Behind each of two openings in a vehicle's rear wall sits a battery, which must come out for service. Design the cover for such an opening.

Positions are from the opening's middle.

- The opening is 320 mm wide and 376 mm high.
- M5 threads in the wall lie 197 mm above and below the middle, at 0 and ±128 mm across.
- Neighbouring fittings leave 174 mm to either side. A fixed plinth begins 213 mm below.
- A fan elsewhere draws cooling air in here: at least 90 cm² of free area per cover.
- No opening may admit a 12 mm test finger (IP20).
- The cover carries no load beyond a knock. Dry hall.
- Two per vehicle, 40 a year.

A flat sheet is enough, since the wall around the opening already stiffens it. I laser-cut it from 2 mm DC01, which makes outline, holes and air slots in one operation.

The threads sit above and below the opening, so the cover laps the wall by 18 mm there, which puts 9 mm of sheet beyond each screw's centre. At the sides the fittings are close and there are no screws, so 5 mm of lap suffices. The sheet becomes 330 × 412 mm with 6 mm corners.

Air enters through twelve slots of 120 × 8 mm in the upper half. Each has 9.5 cm², so together they give 114 cm². Their 8 mm width keeps out the 12 mm finger. The six 5.5 mm holes leave the M5 screws some play.

CAD program (FreeCAD, mm):

```python
"""Battery hatch."""

import FreeCAD as App
import Part
from FreeCAD import Vector

THIN = 2
CLEAR = {3: 3.4, 4: 4.5, 5: 5.5, 6: 6.6, 8: 9, 10: 11, 12: 13.5, 16: 17.5}
SIDES = (1, -1)  # right, left
BACK = Vector(0, 1, 0)
BATTERY_HATCH = (320, 376)
HATCH_LAP = 18


def rods(points, way, d, length):
    return [Part.makeCylinder(d / 2, length, Vector(*p), way) for p in points]


def slot(x, z, length, width, depth):
    """A slot along x, about (x, z), from y = 0 back to depth."""
    r = width / 2
    u = length / 2 - r
    a, b = Vector(x - u, 0, z - r), Vector(x + u, 0, z - r)
    c, d = Vector(x + u, 0, z + r), Vector(x - u, 0, z + r)
    wire = Part.Wire([
        Part.LineSegment(a, b).toShape(),
        Part.Arc(b, Vector(x + u + r, 0, z), c).toShape(),
        Part.LineSegment(c, d).toShape(),
        Part.Arc(d, Vector(x - u - r, 0, z), a).toShape(),
    ])
    return Part.Face(wire).extrude(BACK * depth)


def hatch_holes(size, across, up):
    """Round an opening of size, about its middle: so many screws across and up."""
    u, v = [(side + HATCH_LAP) / 2 for side in size]
    rows = [(size[0] * 0.4 * (2 * k / (across - 1) - 1), s * v) for s in SIDES for k in range(across)]
    return rows + [(s * u, size[1] * ((k + 0.5) / up - 0.5)) for s in SIDES for k in range(up)]


BATTERY_HATCH_HOLES = hatch_holes(BATTERY_HATCH, 3, 0)

width, height = BATTERY_HATCH[0] + 10, BATTERY_HATCH[1] + 2 * HATCH_LAP
p = Part.makeBox(width, THIN, height, Vector(-width / 2, 0, -height / 2))
p = p.makeFillet(6, [e for e in p.Edges if abs(e.Length - THIN) < 1e-6])

inlet = [slot(s * 70, 90 + 22 * (k - 2.5), 120, 8, THIN) for s in SIDES for k in range(6)]  # air inlet
holes = rods([(x, 0, z) for x, z in BATTERY_HATCH_HOLES], BACK, CLEAR[5], THIN)
p = p.cut(inlet + holes)

result = p
Part.show(result)
```
